Please design the leg that joins our sprayer's body to its skid. Heights are from the ground, distances from the aircraft's centreline.

At the top it enters a level socket, bored 28.3 mm, 846.5 mm up. The socket's seat is at 156 mm and its mouth at 240 mm, with two upright M6 bolts at 172 and 224 mm. At the bottom it enters a 28.3 mm fitting that leans 6.5 degrees, foot outward. The skid's axis there is 446 mm out and 22 mm up, and the leg seats 16 mm from that axis. M4 screws enter from both sides 30 mm from it. A cross brace bolts on with an M6 screw at 84 mm height and keeps the feet from spreading. Basket clamps with a 28 mm bore grip the leg at 445 and 650 mm, where it must be straight.

A hard landing puts 1,100 N up through the foot. We use 240 a year, washed daily.

Both ends and the clamps want 28 mm round, so one bent tube can do the whole job without a joint. I use 6061 with a 2 mm wall, bent in the softer T4 state and then aged to T6.

From the socket it runs level, turns through 83.5 degrees, and goes straight down at the 6.5 degree lean. The bend radius is 84 mm, three times the diameter, which a mandrel bender can make without flattening the tube much. The bend starts about 37 mm outside the socket and ends well above the upper clamp.

If the foot could spread freely and nothing hung on the leg, 1,100 N on a 206 mm lever would give 227 N m, or 228 MPa in the tube at the socket's mouth. Just inside, the outer bolt hole leaves 673 mm³ for about 183 N m: 272 MPa, close to the yield of T6. The load in the baskets eases this and so does the brace, but a drop test should look there first.

Holes of 6.6 mm take the M6 bolts, and 4.2 mm holes take the tips of the M4 screws. The leg is anodised.

CAD program (CadQuery, mm):

```python
"""Leg."""

import math
import cadquery as cq

CLEAR = {3: 3.4, 4: 4.5, 5: 5.5, 6: 6.6, 8: 8.4}


def sin(degrees):
    return math.sin(math.radians(degrees))


def cos(degrees):
    return math.cos(math.radians(degrees))


def tan(degrees):
    return math.tan(math.radians(degrees))


ARM_Z = 912
PLATE_T = 2.5
FLOOR = -40
GEAR_D = 28
GEAR_WALL = 2
SKID_X = 446
SKID_Z = 22
LEG_SPLAY = 6.5
LEG_BEND_R = 84
LEG_START = 156
LEG_FOOT = 17
LEG_SOCKET_DROP = 23
LEG_BOLTS = (172, 224)
LEG_TOP = ARM_Z + FLOOR - PLATE_T - LEG_SOCKET_DROP
TEE_SCREW_Z = 30
BRACE_Z = 84


def leg_x(z):
    return SKID_X - (z - SKID_Z) * tan(LEG_SPLAY)


LEG_BEND = 90 - LEG_SPLAY
LEG_SETBACK = LEG_BEND_R * tan(LEG_BEND / 2)  # from the bend's corner to its ends
LEG_STRAIGHT = leg_x(LEG_TOP) - LEG_SETBACK - LEG_START
LEG_SHANK = (LEG_TOP - SKID_Z) / cos(LEG_SPLAY) - LEG_SETBACK - LEG_FOOT + 1

path = (
    cq.Workplane("XZ")
    .moveTo(LEG_START, LEG_TOP)
    .lineTo(LEG_START + LEG_STRAIGHT, LEG_TOP)
    .tangentArcPoint(
        (leg_x(LEG_TOP) + LEG_SETBACK * sin(LEG_SPLAY), LEG_TOP - LEG_SETBACK * cos(LEG_SPLAY)),
        relative=False,
    )
    .line(LEG_SHANK * sin(LEG_SPLAY), -LEG_SHANK * cos(LEG_SPLAY))
)
leg = (
    cq.Workplane("YZ", origin=(LEG_START, 0, LEG_TOP))
    .circle(GEAR_D / 2)
    .circle(GEAR_D / 2 - GEAR_WALL)
    .sweep(path)
)

# Bolt holes down through the top of the leg
bolts = (
    cq.Workplane("XY", origin=(0, 0, LEG_TOP))
    .pushPoints([(x, 0) for x in LEG_BOLTS])
    .circle(CLEAR[6] / 2)
    .extrude(GEAR_D, both=True)
)

# Brace and tee screw holes across the shank, measured up the leg from the skid
across = cq.Plane(
    origin=(SKID_X, 0, SKID_Z),
    xDir=(0, 1, 0),
    normal=(cos(LEG_SPLAY), 0, sin(LEG_SPLAY)),
)
brace = (
    cq.Workplane(across)
    .center(0, (BRACE_Z - SKID_Z) / cos(LEG_SPLAY))
    .circle(CLEAR[6] / 2)
    .extrude(GEAR_D, both=True)
)
tee_screw = (
    cq.Workplane(across)
    .center(0, TEE_SCREW_Z)
    .circle(4.2 / 2)
    .extrude(GEAR_D, both=True)
)

result = leg.cut(bolts).cut(brace).cut(tee_screw)
```
